A bent steel yoke, 1.5 mm thick, bridges the top of a robot. It has no flanges and must be fixed to the sheet roof with no screw in sight. Design the piece inside it that takes the screws; there are two per yoke.

- Measure from the yoke's front inner face, which is upright. The back inner face is 63 mm away at the roof and leans forward by 8.9°.
- Inside height: about 68 mm.
- Two 3.9 x 13 tapping screws come up through the 1.5 mm roof, at 11.5 and 50.5 mm.
- The piece is fixed in the yoke before the yoke goes on the roof.
- A person pulling on the yoke puts 75 N on each piece.
- Indoors, wiped with disinfectant.
- Yearly need: 300.

The yoke offers only two walls to hold on to, so the piece spans them like a beam and is bonded at both ends. ABS bar, 20 mm square, is sawn to length, with no tool to pay for.

The far end is cut at 8.9° to lie flat on the leaning wall. Mean length is 61.3 mm, which leaves about 0.1 mm for adhesive. Each end has roughly 20 x 20 mm of bond, so 75 N makes only 75 / 800 = 0.09 MPa.

The screws cut their own thread in 3 mm holes at 11.5 and 50.5 mm. They reach 11.5 mm into the block, and the 20 mm width leaves 8.5 mm of plastic beside each hole. The holes go right through, so a drill needs no depth stop and the screw can't bottom.

The part in build123d (millimetres):

```python
"""Yoke block."""

from build123d import *

UP = (0, 0, 1)
GLUE = 0.2  # play round a piece that is bonded into an opening
BLOCK = 20
YOKE_FRONT = -298
YOKE_BACK = -232
YOKE_T = 1.5
POD_TOP = 1344
POD_TIP_BACK = -251
YOKE_SCREW_XS = (-285, -246)
YOKE_PILOT = 3
ROOF_Z = 1220
ROOF_T = 1.5


def bores(holes):
    """What holes take away; each is (mouth, way, diameter, depth)."""
    return [Solid.make_cylinder(d / 2, depth, Plane(at, z_dir=way)) for at, way, d, depth in holes]


ROOF_TOP = ROOF_Z + ROOF_T
YOKE_LEAN = (YOKE_BACK - POD_TIP_BACK + 2) / (POD_TOP + 12 - ROOF_TOP)
YOKE_BLOCK_L = YOKE_BACK - YOKE_FRONT - 2 * YOKE_T - YOKE_LEAN * BLOCK / 2 - GLUE / 2
YOKE_BLOCK_HOLES = [((x - YOKE_FRONT - YOKE_T, 0, -BLOCK / 2), UP, YOKE_PILOT, BLOCK) for x in YOKE_SCREW_XS]

half, lean = BLOCK / 2, YOKE_LEAN * BLOCK / 2
with BuildPart() as block:
    with BuildSketch(Plane.XZ):
        Polygon((0, -half), (YOKE_BLOCK_L + lean, -half), (YOKE_BLOCK_L - lean, half), (0, half), align=None)
    extrude(amount=half, both=True)
    add(bores(YOKE_BLOCK_HOLES), mode=Mode.SUBTRACT)

result = block.part
```
